On the outside of a field robot's side plate, this part backs the four M4 countersunk screws that hold a wheel's axle, and shuts the openings there against mud. The plate ends in a round pad 84 mm across. Its holes, from the axle's centre, are a 30.2 mm bore, four 4.5 mm screw holes on a 43 mm circle, and a curved slot 9 mm wide on a 63 mm circle. The axle's nut, 25 mm across, ends 1 mm below the pad's outer face. Each screw pulls with up to 300 N from the wheel's side loads, besides its tightening. Crop stems and mulch film brush past, so nothing may catch them. Make 80 a year.

To cover the slot, the disc must reach well past 36 mm radius. I make it as large as the pad, 84 mm, so that no ledge is left for stems.

Its thickness comes from the screws. An M4 countersunk head is 2.5 mm high, so 4 mm leaves 1.5 mm of metal under it. That thickness is needed only out to 30 mm radius, as the 9 mm countersinks end at 26. From there the face slopes to 2.4 mm and then to 1.2 mm at the rim, and film slides over it.

The shape is round and shallow, so it is turned and parted off 6061 bar, and the holes are drilled and countersunk afterwards. The back has a recess 27 mm across and 1.5 mm deep over the nut. Tumbling takes off the last sharp edges.

The model, in CadQuery:

```python
"""Hub disc."""

import cadquery as cq

CLEAR = {3: 3.4, 4: 4.5, 5: 5.5, 6: 6.6, 8: 9}  # ISO 273 clearance holes
CSK_D = {3: 6.8, 4: 9, 5: 11.3}  # countersinks for ISO 10642 heads
PAD_D = 84
DISC_T, DISC_RECESS = 4, 1.5
AXLE_PCD = 43
AXLE_NUT_D = 25

DISC_SECTION = [(0, DISC_T), (0, 0), (PAD_D / 2, 0), (PAD_D / 2, 1.2), (PAD_D / 2 - 2, 2.4), (PAD_D / 2 - 12, DISC_T)]

disc = (
    cq.Workplane("XZ")
    .polyline(DISC_SECTION)
    .close()
    .revolve(360, (0, 0, 0), (0, 1, 0))
    .faces("<Z")
    .workplane(origin=(0, 0, 0))
    .hole(AXLE_NUT_D + 2, DISC_RECESS)
    .faces(">Z")
    .workplane(origin=(0, 0, 0))
    .polarArray(AXLE_PCD / 2, 45, 360, 4)
    .cskHole(CLEAR[4], CSK_D[4], 90)
)

result = disc
```
